The housing carries a robot's tilting head on one side, and two gear drives in oil.

Datum: the wrist centre; x ahead, y left, z up. The head tilts about y.

- Rear joint, x = -150: M5 screws at (y, z) = (-61, 48), (-88, 48), (-61, -43), (-88, -43); 4 mm dowels at (-74, 48), (-74, -45).
- Two pinion shafts along x, at (-79, 21) and (-82, -14). Their 32 mm bearings fill x -66 to -46; 32 mm spacers follow to the rear face. There a retainer holds each spacer with two M4 screws, at (y, z) = (-94.2, 7.3), (-63.8, 34.7) for the first shaft and (-101.3, -7), (-62.7, -21) for the second.
- Tilt bearing: 80 mm across, from y = -52 to -65, loaded by up to 12 kN. A seal ring covers it, with six M3 screws on an 86 mm circle.
- Ring gears, 82 mm across, turn about y from y = -68 to -83, and go in from outside.
- Stay within 65 mm of the tilt axis ahead, z ±65, y above -125.
- Rear joint bending: 250 N m.
- Oil must be filled and drained.
- 3,000 a year.

Bearings on two crossing directions and a closed oil room call for one stiff piece. It is gravity die cast in A356, as pressure die casting would leave pores in the thick metal round the bearings: a drum about 100 mm across, with flanks that run back to a rear face about 110 mm high.

The gears go in from outside, so that side is open and gets a cover. Its face leans 6°, from about y = -112 at the rear to -91 at the front. The gear room is bored to 84 mm, 1 mm clear of the rings, which leaves a wall of about 7 mm for the M3 cover threads.

The pinion shafts are 35 mm apart and their bores 32 mm wide, so only 3 mm of metal stays between them. Cored pockets lighten the housing behind and ahead of the bearing pairs, while full metal stays round the pairs, where the gear forces act.

The inner face stands 0.15 mm back, so that the seal ring clamps the tilt bearing. Threaded oil ports open at the top and bottom of the drum.

CAD program (CadQuery, mm):

```python
"""Wrist housing. The origin lies 700 mm behind the wrist centre, on x. J5 tilts the head, and J6 turns its flange."""

import math
import cadquery as cq


class Flat:  # a machined face, and the metal that stood on it
    def __init__(self, place, length, width, stock):
        self.place, self.length, self.width, self.stock = place, length, width, stock


class Seat:  # a bore in steps of (diameter, depth), with a lead-in
    def __init__(self, place, steps, lead=0.5):
        self.place, self.steps, self.lead = place, steps, lead


class Holes:
    def __init__(self, places, d, depth, kind):
        self.places, self.d, self.depth, self.kind = places, d, depth, kind


WAYS = {  # the x direction and the normal
    "+x": ((0, 1, 0), (1, 0, 0)),
    "-x": ((0, -1, 0), (-1, 0, 0)),
    "+y": ((1, 0, 0), (0, 1, 0)),
    "-y": ((1, 0, 0), (0, -1, 0)),
    "+z": ((1, 0, 0), (0, 0, 1)),
    "-z": ((1, 0, 0), (0, 0, -1)),
}


def at(way, x=0, y=0, z=0):
    """A place that looks along an axis. Its own x is the link's x, or lies along y on the faces that look along x."""
    return cq.Location(cq.Plane((x, y, z), *WAYS[way]))


def shift(x, y, z=0):
    return cq.Location((x, y, z))


def polar(radius, angle):
    return radius * math.cos(math.radians(angle)), radius * math.sin(math.radians(angle))


def ring(place, count, circle, start=0):
    """Places on a bolt circle."""
    return [place * shift(*polar(circle / 2, start + k * 360 / count)) for k in range(count)]


FOREARM = 700
DRAFT = 1.5
STOCK = 3
TIGHT = 0.02
NIP = 0.15  # a clamped bearing ring stands so far proud of its seat, which is more than its width may fall short
DOWEL, DOWEL_LENGTH = 4, 10
PITCH = {3: 0.5, 4: 0.7, 5: 0.8}  # pitches of screws


def dowel_holes(places, d=DOWEL - TIGHT):
    return Holes(places, d, DOWEL_LENGTH / 2 + 0.5, "ream")


PINION_BEARING = (12, 32, 10)
WRIST_SPAN = 104
RETAINER_SCREWS = [shift(-20.5, 0), shift(20.5, 0)]
RETAINER_TURN = {axis: cq.Location((0, 0, 0), (0, 0, 1), angle) for axis, angle in (("J5", -42), ("J6", 20))}
NOSE = 519
WRIST_REAR = 550
WRIST_IN = 52
J5_SHAFT, J6_SHAFT = at("-x", WRIST_REAR, -79, 21), at("-x", WRIST_REAR, -82, -14)
WRIST_SCREWS = [(-61, 48), (-88, 48), (-61, -43), (-88, -43)]
WRIST_DOWELS = [(-74, 48), (-74, -45)]
WRIST_DRUM, WRIST_HEIGHT, WRIST_OUT, WRIST_SLANT = 100, 110, 96, 6
WRIST_SIDE = at("-y", FOREARM, -WRIST_OUT) * cq.Location((0, 0, 0), (0, 1, 0), WRIST_SLANT)
WRIST_ROOM, HEAD_ROOM = (571, 626, -37, 37), (659, 695, -32, 32)  # cored on both sides of the pinions' bearings
WRIST_COVER_SCREWS = [polar(45.5, a) for a in (-90, -30, 30, 90)] + [(x, s * y) for x, y in ((-62, 43), (-123, 32)) for s in (-1, 1)]
J5_BEARING = (50, 80, 13)
SEAL_RING_CIRCLE = 86
WRIST_CUTS = {
    "inner face": Flat(at("+y", 655, -WRIST_IN - NIP), 230, 130, STOCK + NIP),
    "bearing seat": Seat(at("+y", FOREARM, -WRIST_IN), [J5_BEARING[1:], (72, 18)]),
    "seal ring threads": Holes(ring(at("+y", FOREARM, -WRIST_IN), 6, SEAL_RING_CIRCLE, 30), 3, 7, "tap"),
    "cover face": Flat(WRIST_SIDE * shift(-50, 0), 220, 120, STOCK),
    "gear room": Seat(at("-y", FOREARM, -104), [(84, 36.2)], 0),
    "cover threads": Holes([WRIST_SIDE * shift(*p) for p in WRIST_COVER_SCREWS], 3, 7, "tap"),
    "rear face": Flat(at("-x", WRIST_REAR, -80), 80, 124, STOCK),
    "J5 pinion bore": Seat(J5_SHAFT, [(PINION_BEARING[1], WRIST_SPAN), (23, 126)]),
    "J6 pinion bore": Seat(J6_SHAFT, [(PINION_BEARING[1], WRIST_SPAN), (23, 122)]),
    "retainer threads": Holes([shaft * RETAINER_TURN[axis] * p for axis, shaft in (("J5", J5_SHAFT), ("J6", J6_SHAFT)) for p in RETAINER_SCREWS], 4, 12.5, "tap"),
    "dowel holes": dowel_holes([at("-x", WRIST_REAR, *p) for p in WRIST_DOWELS]),
    "oil ports": Holes([at("+z", FOREARM, -79.5, 49.2), at("-z", FOREARM, -79.5, -49.2)], 10, 11, "tap through"),
    "rear threads": Holes([at("-x", WRIST_REAR, *p) for p in WRIST_SCREWS], 5, 12, "tap"),
}


def oblong(x0, x1, y0, y1):
    return [(x0, y0), (x1, y0), (x1, y1), (x0, y1)]


def prism(place, corners, height, radius=0, taper=0, crown=0):
    """An outline with rounded corners, raised from a place with draft; crown rounds its top edge."""
    outline = cq.Sketch().polygon(corners + corners[:1])
    if radius:
        outline = outline.vertices().fillet(radius)
    part = cq.Workplane("XY").placeSketch(outline).extrude(height, taper=taper)
    if crown:
        part = part.faces(">Z").edges().fillet(crown)
    return part.val().moved(place)


def spun(*points):
    """A solid of revolution about z, from (radius, z) points."""
    outline = [p for p, q in zip(points, points[1:] + points[:1]) if math.dist(p, q) > 1e-6]
    return cq.Workplane("XZ").polyline(outline).close().revolve(360, (0, 0, 0), (0, 1, 0)).val()


def pilot_depth(holes):
    """How deep the drill goes at its full diameter before a blind thread is tapped or a blind hole reamed."""
    return holes.depth + (2 * PITCH[holes.d] if holes.kind == "tap" else 1)


def pilot_size(holes):
    return round((holes.d - PITCH[holes.d]) * 10 + 0.01) / 10 if holes.kind == "tap" else round(holes.d - 0.2, 1)


def cutter(cut):
    """What a machined feature takes away, about its own place."""
    if isinstance(cut, Flat):
        return prism(cq.Location(), oblong(-cut.length / 2, cut.length / 2, -cut.width / 2, cut.width / 2), cut.stock + 1, 10)
    if isinstance(cut, Seat):
        mouth = cut.steps[0][0] / 2 + cut.lead
        points, top = [(0, 0.5), (mouth, 0.5), (mouth, 0)], -cut.lead
        for d, depth in cut.steps:
            points, top = points + [(d / 2, top), (d / 2, -depth)], -depth
        return spun(*points, (0, top))
    points = [(0, 0.5), (cut.d / 2, 0.5)]
    if cut.kind in ("tap", "ream"):
        r, deep = pilot_size(cut) / 2, pilot_depth(cut)
        return spun(*points, (cut.d / 2, -cut.depth), (r, -cut.depth), (r, -deep), (0, -deep - r * math.tan(math.radians(20))))
    depth = cut.depth + 0.5
    return spun(*points, (cut.d / 2, -depth), (0, -depth))


def machine(part, cuts):
    """Cuts a table of features, in its order, from a part."""
    for cut in cuts.values():
        tool = cutter(cut)
        for place in cut.places if isinstance(cut, Holes) else [cut.place]:
            part = part.cut(tool.moved(place))
    return part


def wrist_outline(rear, r, half, corner):
    """The wrist seen along J5, about its centre: a drum whose flanks run back to the forearm."""
    angle = math.degrees(math.atan2(half, rear) - math.acos(r / math.hypot(half, rear)))
    return (
        cq.Sketch()
        .segment(polar(r, angle), (rear, half))
        .segment((rear, half), (rear, -half))
        .segment((rear, -half), polar(r, -angle))
        .arc(polar(r, -angle), (r, 0), polar(r, angle))
        .assemble()
        .vertices("<X")
        .fillet(corner)
    )


def wrist_skin():
    rear = WRIST_REAR - FOREARM - STOCK
    return (
        cq.Workplane("XZ", origin=(FOREARM, STOCK - WRIST_IN, 0))
        .placeSketch(wrist_outline(rear, WRIST_DRUM / 2, WRIST_HEIGHT / 2, 4))
        .extrude(66, taper=DRAFT)
        .cut(prism(WRIST_SIDE * shift(0, 0, STOCK), oblong(-170, 80, -70, 70), 40))
        .cut(prism(at("+y", y=-114), oblong(*WRIST_ROOM), 54, 26, 2, 5))
        .cut(prism(at("+y", y=-114), oblong(*HEAD_ROOM), 45, 10, 2, 3))
        .intersect(prism(at("+x", NOSE), oblong(-114, 0, -WRIST_HEIGHT / 2 - 1, WRIST_HEIGHT / 2 + 1), 250, 30))
    )


result = machine(wrist_skin(), WRIST_CUTS)
```
